A glass separatory funnel is shaken closed, then drained with its top closure still in the neck. This part is that closure, and it also opens and shuts the air inlet.

Requirements, with heights from the neck's rim:
- Fit a ground glass socket of taper 1:10, 24 mm at the rim and 26 mm deep.
- The neck has one 2 mm air hole through its wall, centred 17 mm below the rim. Keep it covered in one position and connect it to the inside after half a turn.
- Let a finger feel which position is set.
- Be gripped, twisted and pulled by finger and thumb above a neck bead 33 mm across.
- Seal against 0.2 bar while a finger holds it down.
- Resist acetone, dichloromethane, acid and a 121 °C autoclave.
- 20,000 a year.

Borosilicate glass resists the solvents and expands with the socket. The stopper is pressed in a split die, annealed, and ground on its cone.

The cone follows the socket: 24 mm at the rim, 1:10, 26 mm long. A groove 1.5 mm deep runs from the lower end to 15.5 mm below the rim. It therefore spans the air hole, which lies between 16 and 18 mm, and leaves about 15 mm of unbroken ground cone above it. Turned half round, the groove is far from the hole and the cone covers it.

The grip is an upright disc, 26 mm across and 7 mm thick, with a shallow dish in each face. A pip in the dish on the groove's side tells the finger where the groove is.

The die parts in the disc's plane, so dishes, pip and groove all lie along its pull. The lower end is crowned by 0.6 mm for draft, and a 1.5 mm radius joins disc to neck.

The part in FreeCAD (millimetres):

```python
"""Stopper. Its cone has the ISO 383 taper, size 24, 26 long."""

import math

import FreeCAD as App
import Part
from FreeCAD import Vector

TAPER = 1 / 20  # on the radius: ground cones are 1:10 on the diameter
JOINT_R = 12
JOINT_L = 26
VENT_DROP = 17
DISC_R, DISC_Z = 13, 20
DISC_T = 7
DISH_R, DISH_DEPTH = 8.5, 0.8
KNOB_R, KNOB_FOOT, KNOB_TOP = 7.3, 5, 15.5
DISC_BLEND = 1.5
CROWN = 0.6  # the draft of the lower end
GROOVE_R = 1.5  # vent groove
PIP_R = 1.3  # in the dish on the groove's side, so that a finger tells open from shut
DISH_Y = DISC_T / 2 - DISH_DEPTH
UPRIGHT = App.Placement(Vector(0, 0, 0), App.Rotation(Vector(1, 0, 0), 90))
DISC_PLANE = App.Placement(Vector(0, 0, DISC_Z), App.Rotation())


def joint_r(depth):
    """Radius of socket and stopper at that depth under the rim."""
    return JOINT_R - TAPER * depth


DISC = [(DISH_R - 3, -DISH_Y, 5), (DISH_R, -DISC_T / 2, 5), (DISC_R, -DISC_T / 2, 3.4),
        (DISC_R, DISC_T / 2, 3.4), (DISH_R, DISC_T / 2, 5), (DISH_R - 3, DISH_Y, 5),
        (PIP_R + DISH_DEPTH / 2, DISH_Y, 1), (PIP_R - DISH_DEPTH / 2, DISC_T / 2, 1)]


def turned(profile, plane=UPRIGHT):
    """The solid between a profile and its axis."""
    corners = list(dict.fromkeys([(0, profile[0][1]), *profile, (0, profile[-1][1])]))
    points = [Vector(c[0], c[1], 0) for c in corners]
    bends = []  # each corner as a single point, or as start, middle and end of its arc
    for i, corner in enumerate(corners):
        point = points[i]
        if len(corner) < 3:
            bends.append([point])
            continue
        radius = corner[2]
        back = (points[i - 1] - point).normalize()
        ahead = (points[(i + 1) % len(points)] - point).normalize()
        inward = (back + ahead).normalize()
        half = back.getAngle(ahead) / 2
        reach = radius / math.tan(half)
        middle = point + inward * (radius / math.sin(half) - radius)
        bends.append([point + back * reach, middle, point + ahead * reach])
    outline = []
    for i, bend in enumerate(bends):
        outline.append(Part.makeLine(bends[i - 1][-1], bend[0]))
        if len(bend) == 3:
            outline.append(Part.Arc(*bend).toShape())
    section = Part.Face(Part.Wire(outline))
    form = section.revolve(Vector(0, 0, 0), Vector(0, 1, 0), 360)
    return form.transformed(plane.toMatrix())


stock = 0

body = [(0, -JOINT_L - CROWN), (joint_r(JOINT_L) + stock, -JOINT_L, 0.6), (JOINT_R + stock, 0),
        (KNOB_R, KNOB_FOOT, 3), (KNOB_R, KNOB_TOP, KNOB_R - 0.5)]
stopper = turned(DISC, DISC_PLANE).fuse(turned(body))
# Only the seam between disc and knob is neither straight nor circular
seam = [e for e in stopper.Edges if isinstance(e.Curve, Part.BSplineCurve)]
stopper = stopper.makeFillet(DISC_BLEND, seam)

# Half a turn lays this groove under the vent hole
groove = turned([(GROOVE_R, -JOINT_L), (GROOVE_R, GROOVE_R, GROOVE_R - 0.2)])
place = App.Placement(Vector(0, joint_r(VENT_DROP), -VENT_DROP),
                      App.Rotation(Vector(1, 0, 0), -math.degrees(math.atan(TAPER))))
stopper = stopper.cut(groove.transformed(place.toMatrix()))

result = stopper
Part.show(result)
```
